Four of these carry the upper deck of a small indoor robot, and with it the trays and their frame.

- Below: a 4 mm steel plate. Above: a 3 mm steel deck. The facing surfaces are 112 mm apart and must stay parallel.
- Each sheet has one 6.6 mm hole on the post's axis, for an M6 × 16 screw from outside.
- The posts stand on a rectangle of 372 × 220 mm. A push on the frame's top loads each with about 310 N of pull or thrust and 40 N sideways.
- A turning tyre comes within 19 mm of the post's axis.
- Damp from wet floors.
- 8,000 a year.

The loads are small: 40 N sideways over half the length gives 40 × 56 = 2.2 N m, or about 6 MPa in a 16 mm bar with its thread. What matters is that all four are equally long and squarely faced, so that the deck lies flat. Turning gives both.

I take 16 mm round bar of free-cutting steel, cut to 112 mm and zinc-plated against the damp. It leaves 5 mm of metal round an M6 thread and a broad ring for the sheets to sit on, and stays about 11 mm clear of the tyre.

Both ends are alike, so the post can't go in upside down. Each has an M6 thread 16 mm deep in a hole of 19 mm. The screws enter 12 mm below and 13 mm above, about twice their diameter, and don't reach the bottom. The rims have 0.5 mm chamfers.

The model, in FreeCAD:

```python
"""Post."""

import FreeCAD as App
import Part
from FreeCAD import Vector

CHASSIS_Z = 70
CHASSIS_T = 4
DECK_Z = 186
POST_D = 16
POST_THREAD = 16
CHASSIS_TOP = CHASSIS_Z + CHASSIS_T

length = DECK_Z - CHASSIS_TOP
post = Part.makeCylinder(POST_D / 2, length)
post = post.makeChamfer(0.5, [e for e in post.Edges if isinstance(e.Curve, Part.Circle)])
for z, direction in ((length, Vector(0, 0, -1)), (0, Vector(0, 0, 1))):
    base = Vector(0, 0, z)
    post = post.cut(Part.makeCylinder(3, POST_THREAD, base, direction))  # M6
    post = post.cut(Part.makeCylinder(2.5, POST_THREAD + 3, base, direction))

result = post
Part.show(result)
```
